A motor's power connector sits on top of an aluminium bracket, whose wall has only a 22 mm hole for the leads. A piece between the two must make room for the connector's back. 3,000 are needed a year.

- Connector: 41.3 mm square flange, four M3 screws on a 31.8 mm square. Its shell behind the flange is 31.8 mm across and 7 mm deep, with contacts 2 mm deeper.
- Bracket: a flat machined pad with M3 threads on the same square, and a rubber bush in the lead hole that stands 1.5 mm proud, 26 mm across.
- The same M3 × 25 screws hold everything. The connector's flange is 3 mm thick and the threads are 8 mm deep.
- A rubber ring, 38 mm outside, 34 inside and 1.5 thick, seals each joint.
- The connector's shell must be earthed to the bracket.
- The connector's seat may stand at most 28 mm above the pad.

The connector reaches 9 mm down and the bush 1.5 mm up, so the block must exceed 10.5 mm. At 15 mm it leaves 4.5 mm in which the leads can bend, and the 25 mm screws still engage 7 mm of thread.

It is milled from 6061-T6 bar in two set-ups. The shape is a plain square of 42.5 mm, and a mould or die would not earn its cost at 3,000 a year.

The 32.5 mm bore passes the shell with 0.35 mm a side. Each face has a 39 mm recess, 1.2 mm deep, for a rubber ring. The 1.5 mm ring is squeezed by 0.3 mm, and then metal meets metal outside it. That stops over-tightening and, with these faces kept free of paint, earths the connector through the block.

The four 3.4 mm screw holes lie outside the recesses with 1.3 mm between, so water that follows a screw stays outside the seal.

CAD program (OpenSCAD, mm):

```openscad
// Connector block.

$fn = 192;

LEAD_IN = 0.5;
CLEAR = 3.4;  // M3
GASKET_GAP = 1.2;
BLOCK = 42.5;
BLOCK_R = 2.5;
BLOCK_H = 15;
BLOCK_BORE = 32.5;  // the panel hole of an MS3102 shell 22
POWER_SEAT = 39;
POWER = 31.8;  // between the connector's screws

eps = 0.01;

module corners(spacing) {
    for (x = [-1, 1], y = [-1, 1])
        translate([x * spacing / 2, y * spacing / 2, 0])
            children();
}

module block() {
    hull()
        corners(BLOCK - 2 * BLOCK_R) {
            cylinder(r = BLOCK_R, h = BLOCK_H - LEAD_IN);
            cylinder(r = BLOCK_R - LEAD_IN, h = BLOCK_H);
        }
}

// A hole up from z
module drilled(d, depth, z = 0) {
    translate([0, 0, z])
        cylinder(d = d, h = depth);
}

difference() {
    block();
    drilled(BLOCK_BORE, BLOCK_H + 2 * eps, -eps);
    corners(POWER)
        drilled(CLEAR, BLOCK_H + 2 * eps, -eps);
    // metal meets metal round each gasket, which earths the block
    drilled(POWER_SEAT, GASKET_GAP + eps, BLOCK_H - GASKET_GAP);
    drilled(POWER_SEAT, GASKET_GAP + eps, -eps);
}
```
